Two servos cross at right angles in a robot's hip or ankle, and this bracket joins them. The datum is the crossing of their axes: x along the pitch axis toward its drive end, y back, z toward both servos' tails.

The pitch servo's sides are at x = ±15.5. It has M2 threads at y = 9.5, z = 8 and 27.5 on the drive side, z = 8 and 31 on the other; ribs 13 wide run down both sides, centred on y = 0. The roll servo's mounting face is at y = 23.5, with threads at x = ±9.5, z = 8 and 27.5, and a rib 13 wide, 1 proud, from z = 10 up. A horn turns on the roll axis from y = 21 to 25: a 10 mm hub, and an arm that swings below z = 4.4. A fork leg swings at y = 19 to 21, up to z = 7.4 in the middle and below z = 4 beyond x = ±10. On the pitch axis, horns and their spacers, 18.5 across, turn at both sides from x = ±14 to ±20, and the legs of a second fork swing at x = ±20 to ±22. Two flat leads, 1.4 thick, run fore and aft outside the idler side near y = 17, z = 17.5 and need holding. Stall is 1.7 N m. 2,000 a year.

Roll torque enters through the web's four screws and leaves through the two sides. The sides are 31 apart, so at stall each carries 1,700 / 31 = 55 N, or 27 N a screw. A laser-cut U in 1.5 mm 5052-H32 does that easily.

The web lies on the roll servo's mounting face. It starts at z = 4.5, above the horn's swinging arm, with an arc of 5.5 mm radius cut into its edge for the horn's hub. A slot 13.5 wide, open at the top, takes the servo's rib.

Both side flanges reach forward only to the pitch servo's rib, far enough for the two screws at y = 9.5. Their lower front corners are cut off, 0.6 mm clear of the pitch horns. The idler flange stands 0.3 mm off its side, so that bends a little out still slip over the case; the screws draw it in. That flange is also taller, because its upper screw lies at 31. Two 3 mm holes in it, 10 apart, hold a tie round the leads. Its 1 mm band ends at x = -19.7, 0.3 mm inside the second fork's leg.

The part in build123d (millimetres):

```python
"""Rear cradle A."""

import math
from functools import cache
from build123d import *

T = 1.5
FOLD_PLAY = 0.3  # two bends stray by this much, so a U is this much wider than what goes into it; its screws draw it home
CLEAR_M2 = 2.2
MOUNT_FACE = 15.5
HORN_SEAT = 14
RIB_NOTCH = 13.5
CASE_X = 9.5
CASE_NEAR = 8
CASE_DRIVE = 27.5
CASE_IDLER = 31
IDLER_CHEEK = MOUNT_FACE + FOLD_PLAY  # a bracket is seated on the servo's drive side, and has its play on the idler side
ROLL_HUB_D = 10
ROLL_HORN_T = 4
EAR = 2.75
TIE_HOLE = 3
TIE_SEAT = 0.8
FLAT_LOOP = (8.4, 2.9)
CRADLE_TIE = (17, 17.5)
CRADLE_FOOT = 4.5
REAR_LEG_Y = 21
ROLL_SERVO_Y = REAR_LEG_Y + ROLL_HORN_T + HORN_SEAT


def outline(*corners):
    """A polygon; a third number rounds that corner."""
    with BuildSketch() as shape:
        Polygon(*[c[:2] for c in corners], align=None)
        for x, y, radius in (c for c in corners if len(c) == 3):
            fillet(shape.vertices().sort_by_distance((x, y, 0))[0], radius)
    return shape.sketch


def pairs(*points):
    return [(s * x, y) for x, y in points for s in (-1, 1)]


def circle_of(pcd, angles=(0, 90, 180, 270)):
    return [(pcd / 2 * math.cos(math.radians(a)), pcd / 2 * math.sin(math.radians(a))) for a in angles]


def holes(diameter, points):
    with Locations(*points):
        Circle(diameter / 2, mode=Mode.SUBTRACT)


def tie_holes(middle, loop, turn):
    """Two holes for a tie's band, one on each side of the leads."""
    holes(TIE_HOLE, [(middle[0] + x, middle[1] + y) for x, y in circle_of(loop[0] + 2 * TIE_SEAT, (turn, turn + 180))])


def fold(plane, start, end, angle, t=T):
    """Bends the sheet that lies on plane, left of the edge from start to end, toward the plane's normal.
    Returns the plane of the new flange: origin across from start, y away from the bend."""
    a, b = (plane.from_local_coords(p) for p in (start, end))
    root = Plane(a, x_dir=a - b, z_dir=plane.z_dir)
    hinge = Axis(a + plane.z_dir * (2 * t if angle > 0 else -t), root.x_dir * math.copysign(1, angle))
    section = Face(Wire.make_polygon([a, b, b + plane.z_dir * t, a + plane.z_dir * t]))
    revolve(section, hinge, abs(angle))
    turn = lambda v: v.rotate(Axis((0, 0, 0), hinge.direction), abs(angle))
    return Plane(hinge.position + turn(a - hinge.position), x_dir=turn(root.x_dir), z_dir=turn(root.z_dir))


def facing_front(y):
    return Plane.XZ.offset(-y)


def cradle_sides():
    """Plane, far screw row and top of the flange on the drive side and on the idler side."""
    return [(Plane.YZ.offset(x), row, row + EAR) for x, row in ((MOUNT_FACE, CASE_DRIVE), (-IDLER_CHEEK - T, CASE_IDLER))]


@cache
def make_rear_cradle_a():
    face = ROLL_SERVO_Y - MOUNT_FACE
    web, half, idler, edge, web_top = facing_front(face), MOUNT_FACE - T, T - IDLER_CHEEK, RIB_NOTCH / 2, CASE_DRIVE + EAR
    with BuildPart() as part:
        with BuildSketch(web):
            add(outline((idler, CRADLE_FOOT), (half, CRADLE_FOOT), (half, web_top), (edge, web_top, 1.5), (edge, 9.7, 0.5), (-edge, 9.7, 0.5), (-edge, web_top, 1.5), (idler, web_top)))
            holes(ROLL_HUB_D + 1, [(0, 0)])
            holes(CLEAR_M2, pairs((CASE_X, CASE_NEAR), (CASE_X, CASE_DRIVE)))
        extrude(amount=T)
        fold(web, (half, CRADLE_FOOT), (half, web_top), 90)
        fold(web, (idler, web_top), (idler, CRADLE_FOOT), 90)
        for plane, row, top in cradle_sides():
            rise = [(13, top), (17, web_top)] if top > web_top else []
            with BuildSketch(plane):
                add(outline((face - 2 * T, CRADLE_FOOT), (9, CRADLE_FOOT), (edge, 7.3), (edge, top, 1.5), *rise, (face - 2 * T, web_top)))
                holes(CLEAR_M2, [(CASE_X, CASE_NEAR), (CASE_X, row)])
                if row == CASE_IDLER:
                    tie_holes(CRADLE_TIE, FLAT_LOOP, 90)
            extrude(amount=T)
    return part.part


result = make_rear_cradle_a()
```
